Background: a magneto's lighting output reaches the lamps and the regulator through two pull-apart connectors. The vehicle has the male halves. This is the female contact, one on each lead.

What it has to do:
- Take a 3.96 mm round bullet (JIS D 5403) with a neck that lies 1.5 mm inside the contact's mouth when home.
- Hold the bullet against a 15 N pull, yet let a fitter part it by hand.
- Carry 8 A.
- Join a 0.75 mm² stranded lead, 2 mm over its insulation.
- Accept a soft insulating cover pushed over it from the lead's end, so no sharp projections outside.
- Keep its grip under 10 g vibration, outdoors.

Make 40,000 a year.

A contact that must grip for years needs a spring material, so this is 0.25 mm phosphor bronze, stamped, folded and tinned.

The front 8 mm is an open-seamed tube with flattened sides, 3.8 mm high and 4.3 mm wide inside. A 3.96 mm bullet opens it by 0.16 mm, and the wings press it against the floor. Friction alone would depend on wear, so a dimple 0.2 mm high, 1.5 mm from the mouth, drops into the bullet's neck. The bullet has to open the tube by 0.36 mm to pass it; I estimate 20 N to pull off, still to be tested.

Behind the tube the strip continues as an open trough and narrows over 2 mm into a 3 mm crimp. Its wings roll over and down into the strands, 1.9 x 1.2 mm outside, leaving 0.64 mm² for the 0.75 mm² conductor. The strip is thinnest in section where the trough meets the crimp: 0.54 mm², or 15 A/mm² at 8 A. That stretch is short, but its heating must be tested.

The model, in CadQuery:

```python
"""Bullet socket."""

import math

import cadquery as cq

THROAT_L = 2
SOCKET_CRIMP = (0.8, [(90, 0.3, 0.2), (180, 0.2, 0.25)])  # the wings roll over and down into the strands
SOCKET_T, SOCKET_FLOOR, SOCKET_R, SOCKET_SIDE = 0.25, 1.6, 1.35, 1.1
SOCKET_TUBE = (SOCKET_T, SOCKET_FLOOR, [(90, SOCKET_R, SOCKET_SIDE), (90, SOCKET_R, 0.7)], 0, 8)  # springs 0.16 open on a 3.96 mm bullet (JIS D 5403)
SOCKET_TROUGH = (SOCKET_T, SOCKET_FLOOR, [(90, SOCKET_R, 0.1)], 0, 9)
SOCKET_BARREL = (SOCKET_T, *SOCKET_CRIMP, SOCKET_TROUGH[-1] + THROAT_L, 14)
DIMPLE_X, DIMPLE_D, DIMPLE_H = 1.5, 0.6, 0.2


def fold_section(t, floor, bends, x):
    """Half the section of a folded strip."""
    section = cq.Workplane("YZ", origin=(x, 0, 0)).lineTo(floor / 2, 0)
    corner, heading = cq.Vector(floor / 2, 0), 0
    inside = []
    for angle, radius, straight in bends:
        first, middle, last = [
            cq.Vector(math.sin(a), -math.cos(a))
            for a in (math.radians(heading + angle * f) for f in (0, 0.5, 1))
        ]
        outer = radius + t
        centre = corner - first * outer
        run = cq.Vector(-last.y, last.x) * straight
        section = section.threePointArc(centre + middle * outer, centre + last * outer).line(run.x, run.y)
        inside.append([centre + spoke * radius for spoke in (first, middle, last)])
        corner = centre + last * outer + run
        heading += angle

    # across the strip's edge and back along the inside of the folds
    tip = corner - last * t
    section = section.lineTo(tip.x, tip.y)
    for first, middle, last in reversed(inside):
        section = section.lineTo(last.x, last.y).threePointArc(middle, first)
    return section.lineTo(0, t).close()


def folded(t, floor, bends, start, end):
    """A length of strip, folded alike on both sides of its floor."""
    return fold_section(t, floor, bends, start).extrude(end - start).mirror("XZ", union=True)


def socket_contact():
    def dimple(z):
        return cq.Workplane(
            obj=cq.Solid.makeCone(DIMPLE_D / 2 + DIMPLE_H, DIMPLE_D / 2, DIMPLE_H, cq.Vector(DIMPLE_X, 0, z))
        )

    contact = folded(*SOCKET_TROUGH).union(folded(*SOCKET_TUBE))
    return contact.union(dimple(SOCKET_T)).cut(dimple(0))


t, floor, [(_, radius, _), _], start, _ = SOCKET_BARREL
throat = cq.Solid.makeLoft(
    [
        fold_section(*SOCKET_TROUGH[:3], start - THROAT_L).val(),
        fold_section(t, floor, [(90, radius, 0.02)], start).val(),
    ]
)
socket = (
    cq.Workplane(obj=throat)
    .mirror("XZ", union=True)
    .union(socket_contact())
    .union(folded(*SOCKET_BARREL))
)

result = socket
```
